- The outer long wall of a bench rack for tape reels. It also holds the feet of the wires that keep the reels apart.
- Datum: x = 0 at the reels' middle, z = 0 at the bench, y = 0 at the front end plate's inner face.
- End plates: steel, 696 apart. Their outer edge runs from (x, z) = (-109, 0) to (-131, 85), rounded 25, then straight on up to (-72, 180).
- Floor: steel sheet, z 13 to 14.5, with its edge at x = -110.8.
- Wires: 27, of 2 mm, each with a leg pointing down at x = -106 from z = 113 to 104. The first is at y = 9, followed by 20 steps of 15.5, 4 of 18.5 and 2 of 22.5. They are put in by hand.
- A hood's foot rests at z = 113 beyond y = 468.
- Reels come out to x = -89.
- Loads: about 10 N sideways on a wire; the 10 kg rack is lifted by its ends.
- 600 a year.

A long wall with one profile and a row of holes suits laser-cut, bent sheet. I use 1.5 mm DC01, which welds to the steel end plates and is powder coated with them.

There are two bends: a 25 mm radius at the nose, which follows the plates' edge, and a tight one at the top, where the wall leaves that edge. The top turns inwards as a 15 mm lip at z = 113. The lip stiffens the free edge, carries the hood's foot and takes the wires. It ends at x = -99, 10 mm clear of the reels.

The 27 holes are cut in the flat. At 2.8 mm they pass a 2 mm leg easily by hand, and they lie far enough from the bend to stay round.

The lower edge ends at z = 10, 3 mm below the floor, and covers its edge. The length is 696 mm, to fit between the plates.

The part in CadQuery (millimetres):

```python
"""Rack wall."""

from itertools import accumulate
import cadquery as cq

TAPES = [8] * 20 + [12] * 4 + [16] * 2 + [24]
LANE_Y = 94
TAPE_GAP = {8: 7.5, 12: 5.5, 16: 5.5}  # from a tape's edge to the next
LANE_PITCH = TAPES[0] + TAPE_GAP[TAPES[0]]
RACK_Y = 52
RACK_L = 700
RACK_T = 1.5
RACK_END_T = 2
RACK_FLOOR = 13
RACK_TOE = (-109, 0)
RACK_NOSE = (-131, 85, 25)
RACK_LIP = (-114, 113)
RACK_LEAN = (RACK_NOSE[0] - RACK_TOE[0]) / RACK_NOSE[1]
DIVIDER_D = 2
DIVIDER_FOOT = (-106, 104)
REEL_BAY = {8: LANE_PITCH, 12: 18.5, 16: 22.5}  # from divider to divider; the widest reel comes last and has no divider behind it
DIVIDER_YS = list(accumulate((REEL_BAY[tape] for tape in TAPES[:-1]), initial=LANE_Y - 2 * LANE_PITCH))


def folded(path, t):
    """The section of bent sheet that lies to the left of a path with left turns; bends have the path's radius, or one thickness inside."""
    ways = [(cq.Vector(*b[:2]) - cq.Vector(*a[:2])).normalized() for a, b in zip(path, path[1:])]
    near, far = [], []
    for corner, before, after in zip(path, [ways[0], *ways], [*ways, ways[-1]]):
        mitre = cq.Vector(-before.y - after.y, before.x + after.x) * (t / (1 + before.dot(after)))
        near.append(corner[:2])
        far.append((corner[0] + mitre.x, corner[1] + mitre.y))

    section = cq.Sketch().polygon([*near, *far[::-1], near[0]])
    for corner, outer, inner in list(zip(path, near, far))[1:-1]:
        radius = corner[2] if len(corner) > 2 else 2 * t
        for (u, v), r in ((inner, radius - t), (outer, radius)):
            section = section.reset().vertices(cq.selectors.NearestToPointSelector((u, v, 0))).fillet(r)
    return section.reset()


length, lip, low = RACK_L - 2 * RACK_END_T, DIVIDER_FOOT[0] + 7, RACK_FLOOR - 3
section = folded([(lip, RACK_LIP[1]), RACK_LIP, RACK_NOSE, (RACK_TOE[0] + RACK_LEAN * low, low)], RACK_T)
wall = cq.Workplane("XZ").placeSketch(section).extrude(-length)

# for the dividers' legs
holes = (
    cq.Workplane("XY")
    .workplane(offset=RACK_LIP[1] - RACK_T)
    .pushPoints([(DIVIDER_FOOT[0], y - RACK_Y - RACK_END_T) for y in DIVIDER_YS])
    .circle((DIVIDER_D + 0.8) / 2)
    .extrude(RACK_T)
)

result = wall.cut(holes)
```
